- Job: one of four supports that carry a mobile robot's column and torso above its floor plate.
- It stands between two flat, parallel 8 mm steel plates whose facing sides are 175 mm apart. Both can be drilled to suit, and both outer sides can be reached with a key.
- The four stand on a square of 300 mm.
- Load on each: up to 800 N down or 560 N up, when somebody pushes the robot's chest. With it go about 65 N sideways.
- Room: screw heads nearby leave a clear circle of 36 mm around its axis.
- Indoors, dry.
- 400 a year.

The distance between the plates is the one size that matters, because four posts of unequal length would twist the upper plate. So I saw the post from 30 mm round bright bar and face both ends to 175 mm; the bar's own surface stays as it is. Thirty millimetres fits the 36 mm circle and gives a broad seat on each plate.

Stress doesn't set the diameter: 800 N on 707 mm² is about 1 MPa. Each end has an M8 thread on the axis, 17 mm deep. A 20 mm screw through the 8 mm plate engages 12 mm, and 560 N puts about 15 MPa into it.

Free-cutting steel suits a part that is mostly facing, drilling and tapping. Zinc plating protects it in dry rooms.

The model, in build123d:

```python
"""Frame post."""

from typing import NamedTuple
from build123d import *

UP = (0, 0, 1)
DOWN = (0, 0, -1)
PITCH = {2: 0.4, 2.5: 0.45, 3: 0.5, 4: 0.7, 5: 0.8, 6: 1, 8: 1.25, 10: 1.5}  # ISO metric coarse


class Drilling(NamedTuple):
    """A drilled hole. depth is that of the thread or of the full diameter."""

    at: tuple
    along: tuple
    d: float
    depth: float
    tap: bool = False
    blind: bool = False
    sink: float = 0
    ream: bool = False

    @property
    def drill_d(self):
        return self.d - PITCH[self.d] if self.tap else self.d - 0.2 if self.ream else self.d

    @property
    def drill_depth(self):
        return self.depth + (2 * PITCH[self.d] if self.tap else 0.6 if self.ream else 0)


def tapped(at, along, m, depth, blind=True):
    return Drilling(tuple(at), tuple(along), m, depth, tap=True, blind=blind)


def spun(points, plane=Plane.XY):
    """The solid that (radius, height) points sweep about a plane's normal."""
    corners = [plane.from_local_coords((r, 0, z)) for r, z in points]
    return Solid.revolve(Face(Wire.make_polygon(corners)), 360, Axis(plane.origin, plane.z_dir))


def spin(points, plane=Plane.XY, mode=Mode.ADD):
    """Revolves (radius, height) points about a plane's normal."""
    with BuildSketch(Plane(plane.origin, plane.x_dir, -plane.y_dir), mode=Mode.PRIVATE) as half:
        Polygon(*points, align=None)
    revolve(half.sketch, Axis(plane.origin, plane.z_dir), mode=mode)


def ring(bore, outside, z0, z1, plane=Plane.XY, mode=Mode.ADD):
    spin([(bore / 2, z0), (outside / 2, z0), (outside / 2, z1), (bore / 2, z1)], plane, mode)


def drill(holes):
    tools = []
    for hole in holes:
        r, core = hole.d / 2, hole.drill_d / 2
        mouth = [(hole.sink / 2, 0.2), (hole.sink / 2, 0), (r, r - hole.sink / 2)] if hole.sink else [(r, 0.2)]
        floor = [(0, -hole.depth)]
        if hole.blind:
            pilot = [(core, -hole.depth), (core, -hole.drill_depth)] if core < r else []
            floor = [*pilot, (0, -hole.drill_depth - 0.6 * core)]
        tools.append(spun([(0, 0.2), *mouth, (r, -hole.depth), *floor], Plane(hole.at, z_dir=-Vector(hole.along))))
    add(tools, mode=Mode.SUBTRACT)


PLATE = 8
CHASSIS_Z, LOAD_Z = 128, 311  # undersides
CHASSIS_TOP = CHASSIS_Z + PLATE
POST_BAR = 30


def frame_post_holes():
    return [tapped((0, 0, CHASSIS_TOP), UP, 8, 17), tapped((0, 0, LOAD_Z), DOWN, 8, 17)]


with BuildPart() as post:
    ring(0, POST_BAR, CHASSIS_TOP, LOAD_Z)
    drill(frame_post_holes())

result = post.part
```
